Body of a storage drawer under an oven, for 5 kg of trays. x from the centreline, y from the cooker's front, z from the floor.

- Drawer front: a separate pressing. Its flat back, at y = 20.7, can be joined from z = 161 to 194.
- Front frame: face at y = 35, back at 36. Its opening is 406 wide from z = 46, and 438 wide from z = 177 to 213.
- Two skids behind the frame carry the floor at z = 50, x = ±178.
- Two glides, 15 thick, run on the base rails. Each is held to a side at x = ±200 by two 4.2 mm screws, at y = 443 and 463, z = 187.4.
- Above: heat shield at z = 218. Behind: oven legs, at y = 478 where they stand on the rails at z = 196; above that they lean forward, to y = 456 at z = 235.
- It must stop against the frame when shut and about 300 mm out, then come out without tools.
- 60,000 a year.

A light load and a warm, dry place allow thin sheet: 0.6 mm DC01, blanked from coil, folded and powder coated together with the front. The pan is 400 mm wide and 150 high, and ends at y = 470, 7 mm before the oven's legs at the height of its top edge.

Its sides turn out 15 mm at the top, over the glides, which also stiffens the long edges. Near the front these flanges widen to x = ±229. There they meet the frame beside its 438 mm opening and stop the drawer when shut.

The outer stop needs no extra part. A louvre 40 mm wide is struck down from the floor, with its steep side at y = 341. It hangs 6.5 mm down, 2.5 below the opening's edge, and meets the frame after 305 mm. Lifting the drawer's front carries it over.

Two tabs, 18 mm wide and 33 high, turn in behind the front for spot welds.

The back wall has a 12 mm flange at each end, turned forward inside the side from z = 60 to 175, below the glide's screws, and spot welded to it in three places. Without them the wall would stand on its floor bend alone, which yields at about 4.8 N·m (396 mm of 0.6 mm sheet at 200 N/mm²), or 64 N at half height. Trays of 5 kg that slide back at 0.5 m/s and stop within 5 mm push with 125 N. With its ends held, the 148 mm high wall must also fold along a slanting line from each lower corner. That takes about 12 N × (396/148 + 4) = 80 N at its top edge, or 160 N at half height.

CAD program (CadQuery, mm):

```python
"""Drawer pan."""

import cadquery as cq

THIN = 0.6
SKIN = 0.7
PLATE = 1.0
CLEAR = 4.5
FRAME_Y = 35
LAP = 14
SIDE_Y0 = FRAME_Y + PLATE
RAIL_T = 2
RAIL_X = 221
RAIL_Z = 196
RECESS_TOP = 209
RECESS_END = 145
RECESS_DEEP = 20
PAN_W = 400
PAN_Z = 50
PAN_TOP = 200
PAN_BACK = 470
PAN_DROP = 4
GLIDE_L = 30
GLIDE_H = 10
GLIDE_T = 15
GLIDE_PITCH = 20
GLIDE_PLAY = 1.6
GLIDE_Y, GLIDE_Z = PAN_BACK - 2 - GLIDE_L / 2, RAIL_Z - RAIL_T - GLIDE_PLAY - GLIDE_H / 2
DRAWER_OUT, DRAWER_STOP = 305, (40, 12, PAN_DROP + 2.5)  # a louvre in the pan's floor
SIDES = (1, -1)


def fold(plane, path, t, start, end):
    """Sheet that lies to the left of path, bent square at an inside radius of t, from start to end along the plane's normal."""
    path = [cq.Vector(*p) for p in path]
    lefts = [cq.Vector(0, 0, 1).cross((b - a).normalized()) * t for a, b in zip(path, path[1:])]
    bends = [b + m + n for b, m, n in zip(path[1:], lefts, lefts[1:])]
    back = [path[0] + lefts[0], *bends, path[-1] + lefts[-1]]
    section = cq.Workplane(plane).workplane(offset=start)
    sheet = section.polyline(path + back[::-1]).close().extrude(end - start)
    middle = cq.Vector(0, 0, (end - start) / 2)
    for b, c, m, n in zip(path[1:], bends, lefts, lefts[1:]):
        outer, inner = (b, c) if m.cross(n).z > 0 else (c, b)
        for corner, r in ((outer, 2 * t), (inner, t)):
            point = section.plane.toWorldCoords(corner + middle).toTuple()
            sheet = sheet.edges(cq.selectors.NearestToPointSelector(point)).fillet(r)
    return sheet


def block(x0, x1, y0, y1, z0, z1):
    return cq.Workplane("XY", origin=(x0, y0, z0)).box(x1 - x0, y1 - y0, z1 - z0, centered=False)


def drawer_stop():
    """Wedge that hangs from the top of the pan's floor, high at the front and flat at the back."""
    l, w, h = DRAWER_STOP
    y, z = SIDE_Y0 + DRAWER_OUT, PAN_Z + THIN

    def trapezoid(y, h):
        points = [(-l / 2, y, z), (l / 2, y, z), (l / 2 - h, y, z - h), (h - l / 2, y, z - h)]
        return cq.Wire.makePolygon([cq.Vector(*p) for p in points], close=True)

    return cq.Workplane(obj=cq.Solid.makeLoft([trapezoid(y, h), trapezoid(y + w, 0.01)]))


def drawer_pan_folded():
    x, y, rim = PAN_W / 2, RECESS_DEEP + SKIN, PAN_W / 2 + GLIDE_T
    pan = fold("XZ", [(-rim, PAN_TOP), (-x, PAN_TOP), (-x, PAN_Z), (x, PAN_Z), (x, PAN_TOP), (rim, PAN_TOP)], THIN, -(y + 1.5), -(PAN_BACK - 1.5))
    pan = pan.union(fold("YZ", [(y, PAN_Z + LAP), (y, PAN_Z), (PAN_BACK, PAN_Z), (PAN_BACK, PAN_TOP - 2)], THIN, 2 - x, x - 2))
    flange = fold("XY", [(x - THIN, PAN_BACK - 12), (x - THIN, PAN_BACK), (x - 12, PAN_BACK)], THIN, PAN_Z + 10, PAN_TOP - 25)  # ends the back wall, spot welded inside the side
    pan = pan.union(flange).union(flange.mirror("YZ"))
    tab = fold("XY", [(x - 18, y), (x, y), (x, y + 20)], THIN, RECESS_END + 16, RECESS_TOP - 15)  # welded behind the front's recess
    pan = pan.union(tab).union(tab.mirror("YZ"))
    for s in SIDES:  # wings that meet the frame when the drawer is shut
        pan = pan.union(block(s * RAIL_X - 8, s * RAIL_X + 8, y + 1.5, FRAME_Y, PAN_TOP, PAN_TOP + THIN))
    glide_screws = (
        cq.Workplane("YZ", origin=(-PAN_W, GLIDE_Y, GLIDE_Z))
        .rarray(GLIDE_PITCH, 1, 2, 1)
        .circle(CLEAR / 2)
        .extrude(2 * PAN_W)
    )
    return pan.cut(glide_screws)


hood = drawer_stop()
pan = drawer_pan_folded().union(hood.translate((0, 0, -THIN))).cut(hood)

result = pan
```
